- Holds a safety laser scanner level at the front of a driverless vehicle. If its plane tilts, the protective field is wrong: allow 5 mm at 3 m under its own weight.
- Scanner: 0.8 kg, 80 mm deep, 80 wide and 50 high. Its back has two M5 threads, 9 deep and 50 apart.
- Base: a flat steel bridge with two M5 threads, also 50 apart, 32 mm behind the scanner's back.
- Heights from the bridge's top: scanner's underside 2 mm, its threads 36, its top 52.
- Room: the bridge stays flat for 80 mm behind the scanner.
- All screws are reached from above or behind with a hex key.
- 40 a year, indoors, with shocks from floor joints.

Stiffness settles this part, not strength. An angle of 4 mm S235, 80 mm wide like the scanner, is laser-cut and bent once with an inside radius of 5 mm, then zinc-plated.

The scanner's 8 N act 40 mm ahead of the upright. Over 36 mm of upright and 32 mm of foot, the tilt is 320 × 68 / (210,000 × 427) = 0.00024, or 0.7 mm at 3 m.

The upright is 52 mm high and ends level with the scanner's top. The foot is 45 mm long and points backward, away from the scanner, so its screws lie in the open and a key reaches them from straight above. All four holes are 5.5 mm for M5 screws. That leaves a little play, in which the scanner is turned straight and levelled from side to side before tightening.

The play does nothing for tilt forward or back, which the bend sets. A usual bend is true to 1°, or 52 mm at 3 m, ten times what is allowed. So the foot is levelled on steel shim strips, 5 mm wide and 80 mm long, under the front or rear edge of its flat: 0.05 mm of shim moves the plane 5 mm at 3 m, and 1° takes about 0.55 mm. Chosen to the nearest 0.05 mm, the strips leave at most 2.5 mm at 3 m; with the 0.7 mm from the scanner's weight that makes 3.2, within the 5 allowed.

A strip leaves the foot hollow beneath its screws. At 5 N m the two pull with about 10 kN, which makes 350 MPa in the foot and would bend it. So the foot is bedded on its strip in steel-filled epoxy, kept out of the threads, with the screws only nipped; they are tightened once it is hard. The plane is measured before the epoxy sets and again with the screws tight.

The model, in FreeCAD:

```python
"""Scanner bracket. Its foot is levelled on shim strips bedded in epoxy, which are fitted to each vehicle and not drawn."""

import math

import FreeCAD as App
import Part
from FreeCAD import Vector

DOWN = Vector(0, 0, -1)
REAR = Vector(1, 0, 0)
SIDES = (-1, 1)
CLEAR = {3: 3.4, 4: 4.5, 5: 5.5, 6: 6.6, 8: 9, 10: 11}  # ISO 273, medium
WALL_T = 4
WALL_R = 5
HEAVY_T = 6
CASTOR_H = 155  # floor to the bridge's underside
BRIDGE_TOP = CASTOR_H + HEAVY_T
SCANNER = (80, 80, 50)
SCANNER_Z = 163
SCANNER_SCREW_Y, SCANNER_SCREW_Z, SCANNER_FOOT, SCANNER_FOOT_SCREW = 25, 197, 45, 32


def holes(shape, d, points, depth, way=DOWN):
    """Holes that start at the points and run the given way."""
    return shape.cut([Part.makeCylinder(d / 2, depth, Vector(*p), way) for p in points])


def folded(foot, height, t, r, y):
    """The section of a bent sheet."""
    c = r + t  # both bend arcs are centred on (c, c)
    outer = c - (r + t) * math.sqrt(0.5)
    inner = c - r * math.sqrt(0.5)

    def line(a, b):
        return Part.LineSegment(Vector(a[0], y, a[1]), Vector(b[0], y, b[1])).toShape()

    def arc(a, m, b):
        return Part.Arc(Vector(a[0], y, a[1]), Vector(m, y, m), Vector(b[0], y, b[1])).toShape()

    return Part.Face(Part.Wire([
        line((foot, 0), (c, 0)),
        arc((c, 0), outer, (0, c)),
        line((0, c), (0, height)),
        line((0, height), (t, height)),
        line((t, height), (t, c)),
        arc((t, c), inner, (c, t)),
        line((c, t), (foot, t)),
        line((foot, t), (foot, 0)),
    ]))


section = folded(SCANNER_FOOT, SCANNER_Z + SCANNER[2] - BRIDGE_TOP, WALL_T, WALL_R, -SCANNER[1] / 2)
bracket = section.extrude(Vector(0, SCANNER[1], 0))
bracket = holes(bracket, CLEAR[5], [(SCANNER_FOOT_SCREW, s * SCANNER_SCREW_Y, WALL_T) for s in SIDES], WALL_T)
bracket = holes(bracket, CLEAR[5], [(0, s * SCANNER_SCREW_Y, SCANNER_SCREW_Z - BRIDGE_TOP) for s in SIDES], WALL_T, REAR)

result = bracket
Part.show(result)
```
